Cargo under a lifting drone clamps to a pair of round bars; this is one of them. Datum: the aircraft's middle, y forward.
- Outside diameter 12 mm, fixed by the user's cargo fittings.
- Held in two pinch clips at y ±195, bored 12.1 mm and 15 mm long. A camera mount adds two more clips, which slide along it.
- Must reach at least 130 mm ahead of the front clip and 200 mm behind the rear one, so that fittings can slide out.
- Carries half of 32 kg anywhere between the clips. A landing at 0.5 m/s multiplies this by 3.7.
- Clips and fittings are pushed on from the ends by hand, outdoors and in gloves. 300 a year.

With the diameter fixed, only wall and alloy are left to choose. Half the cargo weighs 157 N, and 581 N in the landing. At the middle of the 390 mm span the moment is 581 × 390 / 4 = 56,600 N mm.

A 12 mm tube with a 2 mm wall has a section modulus of 136 mm³, which gives 416 MPa. 7075-T6 typically yields at 503 MPa, but drawn tube is guaranteed only to 455 MPa, which the rail stays under; 6061-T6, at 276 MPa, would bend. A 1.5 mm wall has only 116 mm³, which gives 488 MPa: up to 33 MPa over, so that it could bend in this landing. Even with 2 mm there is little margin, so harder landings need the cargo close to the clips.

The tube is sawn to 760 mm, enough for 142.5 mm ahead of the front clip's face and 212.5 mm behind the rear one's. Both ends are chamfered 0.4 mm inside and out, so that the clips' close bores start easily and gloves don't catch. There are no holes, which would weaken it and limit where the fittings can go.

CAD program (OpenSCAD, mm):

```openscad
// Payload rail, drawn along z: z = 0 is its rear end, at y = -415 on the aircraft, and z points forward.

$fn = 96;

RAIL_D = 12;
RAIL_WALL = 2;
RAIL_FROM = -415;
RAIL_TO = 345;
RAIL_EDGE = 0.4;  // chamfer of both ends, outside and inside

module tube(d, wall, length, edge) {
    ro = d / 2;
    ri = ro - wall;
    rotate_extrude()
        polygon([
            [ri + edge, 0],
            [ro - edge, 0],
            [ro, edge],
            [ro, length - edge],
            [ro - edge, length],
            [ri + edge, length],
            [ri, length - edge],
            [ri, edge]
        ]);
}

tube(RAIL_D, RAIL_WALL, RAIL_TO - RAIL_FROM, RAIL_EDGE);
```
